Three small blades swing freely on the rim of a mower's cutting disc and are flung outward at 3,000 rpm. Datum: the blade's pivot, 54.5 mm from the disc's axis.

The pivot is a shoulder screw, 5.5 mm thick and 1.3 mm long under the disc, with a 10 mm head. The blades must sweep a circle of 160 mm, and the guard's teeth begin at a radius of 83 mm.

A blade must fold back when it meets a stone or a root and do little harm to it. It cuts wet grass daily, lies outdoors all season, and the owner should get more than one edge out of it before buying new ones. The product takes 180,000 a year, spares not counted.

A light blade does least harm, so I stamp it from 0.6 mm strip, 35 × 18 mm, about 2.3 g. Its middle runs at 62 mm radius, so it pulls on its screw with 0.0023 × 314² × 0.062 = 14 N, enough to stand out firmly in grass and still fold on a stone.

Stainless 420 resists the wet and can be hardened. Both long edges are then ground at 15 degrees from the top, so the cutting edge lies on the underside.

Two holes of 5.7 mm, 15 mm apart, leave 0.2 mm on the shoulder. The second lets the owner turn the blade end for end and bring the fresh edge to the front. The end lies 25 mm beyond the pivot, and the outer corners sweep √(79.5² + 9²) = 80 mm. In height the blade has 0.7 mm of play, so grass juice does not glue it fast.

The model, in build123d:

```python
"""Blade. The origin is the pivot; the second hole lets it be turned end for end."""

import math
from build123d import *

BLADE, BLADE_T, BLADE_HOLES, BLADE_HOLE_D, BLADE_BEVEL = (35, 18), 0.6, 15, 5.7, 15


def tan(degrees):
    return math.tan(math.radians(degrees))


def outline(corners):
    """A closed wire through corners (x, y, z, radius)."""
    points, turns = [Vector(c[:3]) for c in corners], []
    for k, p in enumerate(points):
        a, b, r = (points[k - 1] - p).normalized(), (points[(k + 1) % len(points)] - p).normalized(), corners[k][3]
        half = math.acos(max(a.dot(b), -1)) / 2
        turns.append((p + a * (r / math.tan(half)), p + (a + b).normalized() * (r / math.sin(half) - r), p + b * (r / math.tan(half))) if r else (p,))
    edges = []
    for turn, following in zip(turns, turns[1:] + turns[:1]):
        edges += [Edge.make_three_point_arc(*turn)] if len(turn) > 1 else []
        edges.append(Edge.make_line(turn[-1], following[0]))
    return Wire(edges)


def inset(corners, by):
    """The outline moved inward."""
    way = math.copysign(1, sum(a[0] * b[1] - b[0] * a[1] for a, b in zip(corners, corners[1:] + corners[:1])))
    moved = []
    for k, (x, y, r) in enumerate(corners):
        a = (Vector(x, y) - Vector(corners[k - 1][:2])).normalized()
        b = (Vector(corners[(k + 1) % len(corners)][:2]) - Vector(x, y)).normalized()
        shift = way * by / (1 + a.dot(b))
        moved.append((x - (a.Y + b.Y) * shift, y + (a.X + b.X) * shift, r and max(r - by * way * math.copysign(1, a.cross(b).Z), 0.5)))
    return moved


def ring(corners, z, on=Plane.XY):
    return outline([(*on.from_local_coords((x, y, z)), r) for x, y, r in corners])


def skin(*wires):
    return Solid.make_loft(wires, ruled=True)


def prism(corners, z0, z1, draft=0.0, on=Plane.XY):
    """The outline drawn from z0 to z1, narrowing by its draft."""
    if not draft:
        return Solid.extrude(Face(ring(corners, z0, on)), on.z_dir * (z1 - z0))
    return skin(ring(corners, z0, on), ring(inset(corners, abs(z1 - z0) * tan(draft)), z1, on))


ABEAM = Plane.YZ

length, width = BLADE
with BuildPart() as blade:
    with BuildSketch():
        with Locations((BLADE_HOLES / 2, 0)):
            Rectangle(length, width)
            with GridLocations(BLADE_HOLES, 0, 2, 1):
                Circle(BLADE_HOLE_D / 2, mode=Mode.SUBTRACT)
    extrude(amount=BLADE_T)
    run = 2 * BLADE_T / tan(BLADE_BEVEL)
    for side in (1, -1):
        add(prism([(side * width / 2, 0, 0), (side * width / 2, 2 * BLADE_T, 0), (side * (width / 2 - run), 2 * BLADE_T, 0)], -length, length, on=ABEAM), mode=Mode.SUBTRACT)

result = blade.part
```
